A hand-cranked screw pushes a breaker truck 200 mm into its cubicle. We need the nut, fixed to the truck behind the tray's front wall.

The screw is steel, left-hand trapezoidal, one start, 20 mm outside, 16 at the root, 10 mm lead. Its thread is 232 long, so whatever the travel leaves is yours. From the screw's axis: the wall, 2.5 thick, has 6.6 holes at 20 on either side, and M6 x 16 cap screws come through from the front. Two ribs stand 55 apart beside the nut, and the tray's floor is 17.5 below.

Thrust is 900 N, away from the wall on the way in. At the end of travel a 30 mm collar on the screw stops against the nut's rear face. Greased at service only. We build 1,200 a year.

Steel on steel would gall with so little grease, so the nut is phosphor bronze. I saw it from drawn bar of 54 by 30, which drops between the ribs with 0.5 a side and clears the floor by 2.5. It is then faced, bored and threaded on the lathe.

The length is 30: three turns of thread, and 2 mm of the screw to spare. The flanks overlap by 1.8, about 310 mm² in all, so 900 N presses with 2.9 MPa. The thread has 0.2 of radial play, so a little dirt or misalignment won't bind it.

Because the thrust pulls the nut off the wall, the two screws carry it, 450 N each. The holes are tapped M6, 17 deep, and 13.5 of screw goes in. The flat rear face is wide enough to take the whole stop collar.

CAD program (CadQuery, mm):

```python
"""Lead nut, stood on its rear face: z runs forward along the screw's axis, and the face at z = 30 meets the wall."""

from math import radians, tan
import cadquery as cq

SIDES = (-1, 1)
SCREW_D = 20
SCREW_ROOT = 16
LEAD = 10
NUT_L = 30
NUT_SECTION = (54, 30, 2)
NUT_SCREW_X = 20
FLANK = 15
NUT_ROOT_W = 4.6
THREAD_PLAY = 0.2
COUNTERSINK = 0.3
PITCH = {3: 0.5, 4: 0.7, 5: 0.8, 6: 1, 8: 1.25, 10: 1.5, 12: 1.75}
TAP_DRILL = {3: 2.5, 4: 3.3, 5: 4.2, 6: 5, 8: 6.8, 10: 8.5, 12: 10.2}


def tapped(d, length, mouth, point=140):
    """A blind thread downward from its mouth; the tap drill goes three pitches further."""
    r, core, floor = d / 2, TAP_DRILL[d] / 2, length + 3 * PITCH[d]
    tip = floor + core / tan(radians(point / 2))
    return (
        cq.Workplane("XZ", origin=mouth)
        .polyline([(0, 0), (r + COUNTERSINK, 0), (r, -COUNTERSINK), (r, -length), (core, -length), (core, -floor), (0, -tip)])
        .close()
        .revolve(360, (0, 0, 0), (0, 1, 0))
    )


def thread_turn(floor, mouth, width):
    """One left-hand turn of a thread's groove, between two radii."""
    half, wide = width / 2, width / 2 + abs(mouth - floor) * tan(radians(FLANK))
    path = cq.Wire.makeHelix(LEAD, LEAD, SCREW_D / 2, lefthand=True)
    return (
        cq.Workplane("XZ")
        .polyline([(floor, -half), (mouth, -wide), (mouth, wide), (floor, half)])
        .close()
        .sweep(path, isFrenet=True)
    )


def lead_nut_blank():
    width, depth, radius = NUT_SECTION
    bore = cq.Workplane("XY").circle(SCREW_ROOT / 2 + THREAD_PLAY).extrude(NUT_L)
    body = (
        cq.Workplane("XY")
        .box(width, depth, NUT_L, centered=(True, True, False))
        .edges("|Z")
        .fillet(radius)
        .cut(bore.rotate((0, 0, 0), (0, 0, 1), 45))
    )
    for s in SIDES:
        body = body.cut(tapped(6, 17, (s * NUT_SCREW_X, 0, NUT_L), point=118))
    return body


result = lead_nut_blank()
groove = thread_turn(SCREW_D / 2 + THREAD_PLAY, SCREW_ROOT / 2 - 0.3, NUT_ROOT_W)
for k in range(-1, NUT_L // LEAD):
    result = result.cut(groove.translate((0, 0, (k + 0.5) * LEAD)))
```
